- One sheet of the stator stack in a 100 W servo motor; the stack is 34 mm long.
- Outside: an aluminium frame with a 33 H7 bore, heated to take the stack. The grip must last to 155 °C.
- Inside: an eight-pole magnet rotor, 19 mm in diameter, up to 5,000 rpm.
- Winding: twelve coils, one round each tooth, 72 turns of 0.25 mm wire (0.28 mm over the enamel), each side wrapped in 0.13 mm film. Coil loss limits the motor, so the slots should be filled as far as possible.
- Peak torque 0.95 N m.
- 1.36 million sheets a year.

Filling the slots decides this sheet. The coil window beside each tooth is about 5.9 mm² and 72 wires take 72 × 0.28² = 5.6 mm². A needle working through the 1.2 mm slot mouth could not place them, so each tooth must be wound alone.

The sheet is therefore twelve segments that leave the die as one ring. Between neighbours a tongue of 0.75 x 0.8 mm is lanced and pushed back, with a tie of about 0.37 mm on each side of it. The bonded stack is snapped apart there, wound, and closed on its own tongues. Twelve shallow grooves outside take the weld.

Teeth are 2.5 mm wide. Each tooth's flux splits two ways, so the 1.5 mm of yoke behind the slot is enough. The bore of 19.6 mm leaves a 0.3 mm gap.

The outside is 33.09 ± 0.01 mm. An H7 bore may be 0.025 mm over its 33 mm, so at least 0.055 mm of interference is left. Against aluminium, that lasts for about 145 K of rise, from 20 °C to about 165 °C. An outside of 33.07 mm would leave only 0.045 mm in that bore, enough for 119 K, and miss the 155 °C by 16 K. At 333 Hz, 0.5 mm electrical steel serves, stamped in a progressive die.

The part in FreeCAD (millimetres):

```python
"""Small stator lamination."""

import math
import FreeCAD as App
import Part
from FreeCAD import Vector

TEETH = 12
SHEET = 0.5
HALF_PITCH = math.radians(180 / TEETH)
SHEAR, SLOT_ROUND = 0.01, 4  # the lanced cut round a stator segment's tongue; the slot's floor under it

stator, shrink, bore = 33, 0.09, 19.6  # shrink: on the diameter, +-0.01, to grip at 155 C in the largest H7 bore
tooth, tip, opening, slot_floor = 2.5, 10.6, 1.2, 14.5
weld_groove, tongue = (1.6, 0.15), (0.75, 0.8)
liner = 0.13


def beside_tooth(along, gap=0):
    """The point so far along a tooth that lies gap short of the middle of the slot."""
    return along, along * math.tan(HALF_PITCH) - gap / math.cos(HALF_PITCH)


def outline(points):
    """A polygon, as thick as the sheet; a third number rounds that corner."""
    corners = [Vector(p[0], p[1], 0) for p in points]
    solid = Part.Face(Part.makePolygon(corners + corners[:1])).extrude(Vector(0, 0, SHEET))
    for p in points:
        if len(p) > 2:
            middle = Vector(p[0], p[1], SHEET / 2)
            solid = solid.makeFillet(p[2], [e for e in solid.Edges if e.CenterOfMass.distanceToPoint(middle) < 1e-4])
    return solid


def in_slot(along, across):
    """A point of a tooth, in the coordinates of the slot beside it (x is the slot's middle)."""
    c, s = math.cos(HALF_PITCH), math.sin(HALF_PITCH)
    return along * c + across * s, along * s - across * c


def slot_points():
    half = [(bore / 2 - 1, opening / 2), in_slot(*beside_tooth(tip, opening / 2)), *[(*in_slot(r, tooth / 2), 2 * liner) for r in (tip, slot_floor)]]
    return [*half, (slot_floor / math.cos(HALF_PITCH), 0, SLOT_ROUND), *[(x, -y, *r) for x, y, *r in half[::-1]]]


def tongue_place():
    """A segment's tongue sits in the next one, midway between slot and weld groove; a thin tie is left on each side."""
    return ((slot_floor - SLOT_ROUND) / math.cos(HALF_PITCH) + SLOT_ROUND + stator / 2 - weld_groove[1]) / 2, 0


def stator_sheet():
    wide, long = tongue
    x, y = tongue_place()
    joint = Part.makeBox(wide, long, SHEET, Vector(x - wide / 2, y - long / 2, 0))
    joint = joint.cut(Part.makeBox(wide - 2 * SHEAR, long, SHEET, Vector(x - wide / 2 + SHEAR, y - long / 2 - SHEAR, 0)))

    d, deep = weld_groove
    groove = Part.makeCylinder(d / 2, SHEET, Vector((stator + d) / 2 - deep, 0, 0))
    slot = outline(slot_points())

    # the seams of the ring lie in a slot and a weld groove
    ring = Part.makeCylinder((stator + shrink) / 2, SHEET).cut(Part.makeCylinder(bore / 2, SHEET))
    ring = ring.rotated(Vector(0, 0, 0), Vector(0, 0, 1), math.degrees(HALF_PITCH))
    cuts = [
        shape.rotated(Vector(0, 0, 0), Vector(0, 0, 1), (k + 0.5) * 360 / TEETH)
        for k in range(TEETH)
        for shape in (slot, joint, groove)
    ]
    return ring.cut(cuts)


result = stator_sheet()
Part.show(result)
```
